Needed 20,000 times a year, this is the body of a servo motor, 109 mm long between two end shields and no more than 80 mm square. From its front end it holds a stator pack 75.09 mm in diameter at z = 30.5 to 90, against 7.2 N m and at up to 95 °C, and takes away its heat; the pack goes in from the rear, has a 3.1 mm keyway underneath, 1.65 mm deep, and carries a 71.6 mm coil former ahead of it. Each shield has a 5 mm long spigot with an O-ring, 73.37 mm at the front and 75.37 mm at the rear, four M4 screws that reach up to 8.2 mm in on an 83 mm circle at 57.5 degrees, and a 3 mm dowel at 32.5 degrees; mounting bolts with 8.5 mm heads come in from behind, on a 90 mm circle at 45 degrees.

The section is the same from end to end, so it is extruded in 6063-T6 and sawn. The corners are notched over the full length, which gives the bolt heads 0.8 mm of room and a straight way in.

The bore grows toward the rear: 73.4 mm for the front spigot, 75 H6 for the pack and 75.4 mm for the rear spigot. One chucking from the rear cuts all three on one axis. The step at z = 30.5 is the 0.8 mm shoulder that stops the pack, and the former ahead of it has 0.9 mm of room all round.

The pack is 0.09 mm tight. That strains the wall by at most 0.12% on average, or 83 MPa. The thin places, at the notches and in the middle of each side, take about half as much again, some 125 MPa; 6063-T6 yields at 170 MPa or more. At 95 °C aluminium's growth takes back about 0.065 mm, so a reamed hole underneath, at z = 82, takes a 3 mm pin that enters the keyway and carries the torque. The wall over the pack is 2.45 mm at the notches. Each side has six shallow grooves.

The model, in CadQuery:

```python
"""Housing 80.

z = 0 is its front end, and z runs to the rear; +y is up, and angles turn from +x toward +y.
The places stack_z, stack_end and key_pin_z start at the motor's mounting face, 8 mm ahead of the front end.
"""

from math import cos, radians, sin, tan
import cadquery as cq

CAST_FILLET = 0.7
LEAD_IN = 0.3
PITCH = {2: 0.4, 2.5: 0.45, 3: 0.5, 4: 0.7}
DOWEL_D = 3
DOWEL_LENGTH = 8
DOWEL_PROUD = 2.5
DOWEL_DRILL = 2.8
DOWEL_TIGHT = 2.98
MOUTH = 0.2  # chamfer of tapped and reamed holes
TIE_ANGLE = 45 + 12.5
POCKET_ANGLE = 90 - TIE_ANGLE  # coring pockets and the dowels lie opposite the tie screws
SHEET = 0.35
KEY_BACK = 8
SEAT_SHORT = 1.2  # the stator's seat ends so far inside the stack
SHORT_UNDERCUT = 1.1
UNDERCUT_DEPTH = 0.2

side = 80

# Front shield
flange_t = 8
tie_circle, tie_d = 83, 4
tie_thread = 10

# Housing and rear shield
length, rear_t = 125, 8
band, notch = 26.5, 30
grooves, groove_width, groove_depth = (12, 17, 22), 2.2, 1.5
stator_d = 75  # bore H6; 0.025 and 0.04 tight at 95 C, and a pin keys the stack at any heat
key_pin_d, key_pin_length = 3, 4
front_bore, rear_bore = stator_d - 1.6, stator_d + 0.4

# Stator
sheets, stack_z = 170, 38.5  # stator and rotor are stacked to height, within one sheet

# What follows from them
stack_end = stack_z + sheets * SHEET
housing_length = length - rear_t - flange_t
key_pin_z = stack_end - KEY_BACK
key_pin_hole = key_pin_d - (DOWEL_D - DOWEL_TIGHT)


def lean(height, angle):
    return height * tan(radians(angle))


def polar(radius, angle):
    return radius * cos(radians(angle)), radius * sin(radians(angle))


def turned_part(points):
    """A solid revolved about z, through (r, z) points."""
    return cq.Workplane("XZ").polyline(points).close().revolve(360, (0, 0, 0), (0, 1, 0))


def tap_depths(d, engaged):
    """Depth of the thread and of its core hole, for a screw that goes in so far."""
    thread = round(engaged + 1.5 * PITCH[d], 1)
    return thread, round(thread + 2 * PITCH[d], 1)


def tapped_hole(d, engaged):
    """A blind thread that goes down from z = 0, with its core hole and drill point."""
    thread, drilled = tap_depths(d, engaged)
    core = (d - PITCH[d]) / 2
    return turned_part([(0, 0), (d / 2 + MOUTH, 0), (d / 2, -MOUTH), (d / 2, -thread), (core, -thread), (core, -drilled), (0, -drilled - lean(core, 20))])


def reamed_hole(d, depth):
    """A blind dowel hole that goes down from z = 0, with its pilot hole and drill point."""
    pilot = DOWEL_DRILL / 2
    return turned_part([(0, 0), (d / 2 + MOUTH, 0), (d / 2, -MOUTH), (d / 2, -depth), (pilot, -depth), (pilot, -depth - 0.8), (0, -depth - 0.8 - lean(pilot, 20))])


def cut_both_ends(body, hole, x, y):
    """Cuts the same hole into the front end and the rear end."""
    front = hole.rotate((0, 0, 0), (0, 1, 0), 180).translate((x, y, 0))
    rear = hole.translate((x, y, housing_length))
    return body.cut(front).cut(rear)


# The square of the frame, its corners notched for the heads of the mounting bolts
half = side / 2
outline = []
quarter = [(half, band), (notch, band), (band, notch), (band, half)]
for k in range(4):
    outline += quarter
    quarter = [(-y, x) for x, y in quarter]

housing = (
    cq.Workplane("XY")
    .polyline(outline).close()
    .extrude(housing_length)
    .edges("|Z").fillet(CAST_FILLET)
)

# The extruded profile: on each side a flat band between two sets of three grooves
side_grooves = (
    cq.Workplane("XY")
    .pushPoints([(half, way * y) for y in grooves for way in (1, -1)])
    .rect(2 * groove_depth, groove_width)
    .extrude(housing_length)
    .edges("|Z").fillet(0.5)
)
for k in range(4):
    housing = housing.cut(side_grooves.rotate((0, 0, 0), (0, 0, 1), 90 * k))

# As bored from the rear in one chucking: rear register, stator seat with its shoulder, front register
rear, seat, front = rear_bore / 2, stator_d / 2, front_bore / 2
seat_end, shoulder = stack_end - flange_t - SEAT_SHORT, stack_z - flange_t
housing = housing.cut(turned_part([
    (0, housing_length),
    (rear + LEAD_IN, housing_length),
    (rear, housing_length - 3 * LEAD_IN),
    (rear, seat_end + 1),
    (seat, seat_end),
    (seat, shoulder),
    (front, shoulder),
    (front, 3 * LEAD_IN),
    (front + LEAD_IN, 0),
    (0, 0),
]))

# undercut at the shoulder
housing = housing.cut(
    cq.Workplane("XY", origin=(0, 0, shoulder)).circle(seat + UNDERCUT_DEPTH).extrude(SHORT_UNDERCUT)
)

tie_hole = tapped_hole(tie_d, tie_thread)
for k in range(4):
    housing = cut_both_ends(housing, tie_hole, *polar(tie_circle / 2, TIE_ANGLE + 90 * k))

dowel_hole = reamed_hole(DOWEL_TIGHT, DOWEL_LENGTH - DOWEL_PROUD)
housing = cut_both_ends(housing, dowel_hole, *polar(tie_circle / 2, POCKET_ANGLE))

# reamed for the stator's pin
housing = (
    housing.copyWorkplane(cq.Workplane("XZ", origin=(0, -half, 0)))
    .pushPoints([(0, key_pin_z - flange_t)])
    .cskHole(key_pin_hole, key_pin_hole + 2 * MOUTH, 90, key_pin_length)
)

result = housing
```
